A 610 g lithium pack lies in the bottom of a sealed, dry box. Something must hold it down through parcel handling.

- The pack is 112 mm long, 67 mm wide and 41 mm high, with foam beneath it.
- On top it gets a foam pad, 90 x 24 mm and 3 mm thick, which should be squeezed by 0.9 mm.
- Two plastic bosses stand on the pack's long centre line, 69 mm each way from its middle. Their tops are 2.1 mm above the pack and take 2.9 mm screws.
- A motor hangs over the pack's middle, 5.5 mm above the bosses' tops.
- Shocks reach 25 g, which is 150 N upward from the pack.
- 20,000 a year.

With 5.5 mm of height under the motor there is no room for a ribbed plastic bridge, so a flat steel bar does the job. It is 150 mm long, 24 mm wide to match the pad, and 2.66 mm thick, which leaves nearly 3 mm to the motor.

The pad spreads 150 N over 90 mm of the 138 mm span. That gives 3,490 N mm at the middle and 123 MPa in the bar, below the usual yield of mild steel.

Because the bar is flat and rests on the bosses, their height sets the pad's squeeze, however hard the screws are driven.

The box is dry, so galvanised sheet is enough. Blanking and both 3.4 mm holes take one press stroke. The corners are rounded and the part is tumbled, since battery leads run close by.

CAD program (CadQuery, mm):

```python
"""Battery clamp."""

import cadquery as cq

SMALL_HOLE = 3.4  # passes a 2.9 mm screw
CLAMP_X = 69
CLAMP_W = 24
CLAMP_T = 2.66

result = (
    cq.Workplane("XY")
    .box(2 * (CLAMP_X + 6), CLAMP_W, CLAMP_T, centered=(True, True, False))
    .edges("|Z")
    .fillet(3)
    .cut(
        cq.Workplane("XY")
        .pushPoints([(-CLAMP_X, 0), (CLAMP_X, 0)])
        .circle(SMALL_HOLE / 2)
        .extrude(5, both=True)
    )
)
```
